This is one of two leg frames on which a camera-carrying multirotor stands. Take the point midway between its two M2.5 hub screws, 14 mm apart, on the hub's flat underside as datum. The feet bolt to two skids whose inner faces stand 113.5 mm to either side, each by a crosswise M2.5 screw 182.5 mm down and 18 mm forward. From 130 mm down, a swinging camera frame needs 200 mm clear between the legs. A rod aerial is held by an M3 screw on the outer face of one leg, about 100 mm out and 91 mm down. A 3 g landing on grass pushes each foot up with 23 N and tries to spread the legs. We need 600 a year.

A curved leg needed 600 times a year suits injection moulding, and glass-filled nylon can flex on landing and spring back. The mould parts on the raked middle plane. The strip is 4.5 mm thick there and thins by 0.4 mm per face towards both edges, so each half draws out.

The foot's push bends the arch most near the hub, so the strip is 16 mm wide at the top and 7.5 mm at the foot. A rib 5 mm wide and 3 mm high runs inside the arch. It deepens the middle of the section from 4.5 to 7.5 mm against splaying and fades out down the legs, above the camera frame's space.

A flat seat of 21 by 13 mm meets the hub, with a 7.8 mm deep boss under each screw. Small blocks at the feet give the skids a square face. The hub holes run across the draw and are moulded by pins on a slide. The foot and aerial holes run in other directions and are drilled in a jig.

The model, in build123d:

```python
"""Hoop."""

from math import cos, radians, sin
from build123d import *

ARM_Z = 200
ARM = 10
PLATE_T = 1.5
EDGE_SPREAD = 7
M25_HOLE = 2.7
M3_HOLE = 3.2
HUB_LOW = ARM_Z - ARM / 2 - PLATE_T
HOOP_T, HOOP_TAPER, HOOP_TOP_W, HOOP_FOOT_W, HOOP_RAKE = 4.5, 0.4, 16, 7.5, 18
HOOP_FLAT, HOOP_R1, HOOP_TURN, HOOP_R2, HOOP_LEG = 10, 70, 55, 242, 17
HOOP_SEAT, FOOT_SEAT, FOOT_Z = (21, 13, 4.8), (4.8, 6, 7), 11
RIB_W, RIB_H, RIB_FULL, RIB_END, HOOP_BOSS = 5, 3, 65, 69, (6, 7, 7.8)  # a low rib inside the arch keeps the legs from splaying
HOOP_X = HOOP_FLAT + HOOP_R1 * sin(radians(HOOP_TURN)) + HOOP_R2 * (1 - sin(radians(HOOP_TURN)))
HOOP_DROP = HUB_LOW - FOOT_Z
AERIAL_AT = 71
UNDER = (Align.CENTER, Align.CENTER, Align.MAX)
BOTH = (1, -1)


def hoop_plane(side):
    """The hoop's raked middle plane (side 0), or the plane of its rear (1) or front (-1) edge."""
    slope = HOOP_RAKE + side * (HOOP_TOP_W - HOOP_FOOT_W) / 2
    return Plane(origin=(0, side * HOOP_TOP_W / 2, 0), x_dir=(1, 0, 0), z_dir=(0, -HOOP_DROP, slope))


def hoop_point(angle, out=0):
    """Where the hoop has turned by angle from its crown, out from its centre line."""
    x, y, r = HOOP_FLAT, -HOOP_SEAT[2] / 2 - HOOP_R1, HOOP_R1
    if angle > HOOP_TURN:
        x, y, r = x - (HOOP_R2 - r) * sin(radians(HOOP_TURN)), y - (HOOP_R2 - r) * cos(radians(HOOP_TURN)), HOOP_R2
    return Vector(x + (r + out) * sin(radians(angle)), y + (r + out) * cos(radians(angle)))


def hoop_section(side):
    half = HOOP_T / 2 - abs(side) * HOOP_TAPER
    with BuildSketch(hoop_plane(side)) as section:
        with BuildLine():
            for out in (half, -half):
                ThreePointArc(*[hoop_point(a, out) for a in (0, HOOP_TURN / 2, HOOP_TURN)])
                ThreePointArc(*[hoop_point(a, out) for a in (HOOP_TURN, 75, 90)])
                Line(hoop_point(90, out), hoop_point(90, out) - (0, HOOP_LEG))
            Line(*[hoop_point(90, out) - (0, HOOP_LEG) for out in (half, -half)])
            mirror(about=Plane.YZ)
            for out in (half, -half):
                Line(hoop_point(0, out), hoop_point(0, out) - (2 * HOOP_FLAT, 0))
        make_face()
    return section.sketch


def hoop_place(angle):
    """On the hoop's outer face, z pointing outward and x down the leg."""
    return hoop_plane(0).location * Pos(hoop_point(angle, HOOP_T / 2)) * Rot(-90, 0, 0) * Rot(0, angle, 0)


def hoop_rib():
    """Full height over the arch; it fades out down each leg."""
    face, edge, middle = -HOOP_T / 2, -HOOP_T / 2 - RIB_H, (HOOP_TURN + RIB_FULL) / 2
    with BuildSketch(hoop_plane(0)) as rib:
        with BuildLine():
            for out in (0, edge):
                ThreePointArc(*[hoop_point(a, out) for a in (0, HOOP_TURN / 2, HOOP_TURN)])
                ThreePointArc(*[hoop_point(a, out) for a in (HOOP_TURN, middle, RIB_FULL)])
            Polyline(hoop_point(RIB_FULL), hoop_point(RIB_END), hoop_point(RIB_END, face + HOOP_TAPER), hoop_point(RIB_FULL, edge))
            mirror(about=Plane.YZ)
            for out in (0, edge):
                Line(hoop_point(0, out), hoop_point(0, out) - (2 * HOOP_FLAT, 0))
        make_face()
    return rib.sketch


def hoop_moulding():
    with BuildPart() as hoop:
        loft([hoop_section(side) for side in (-1, 0, 1)], ruled=True)
        extrude(hoop_rib(), RIB_W / 2, dir=(0, 1, 0), both=True)
        with GridLocations(2 * EDGE_SPREAD, 0, 2, 1):
            Box(*HOOP_BOSS, align=UNDER)
        Box(*HOOP_SEAT, align=UNDER)
        with Locations(*[(s * HOOP_X, -HOOP_RAKE, -HOOP_DROP) for s in BOTH]):
            Box(*FOOT_SEAT)
        with GridLocations(2 * EDGE_SPREAD, 0, 2, 1):
            Hole(M25_HOLE / 2)
    return hoop.part


with BuildPart() as hoop:
    add(hoop_moulding())
    with Locations(Pos(0, -HOOP_RAKE, -HOOP_DROP) * Rot(0, 90, 0)):
        Hole(M25_HOLE / 2)
    with Locations(hoop_place(AERIAL_AT)):  # both hoops have the aerial's hole
        Hole(M3_HOLE / 2, 2 * HOOP_T)

result = hoop.part
```
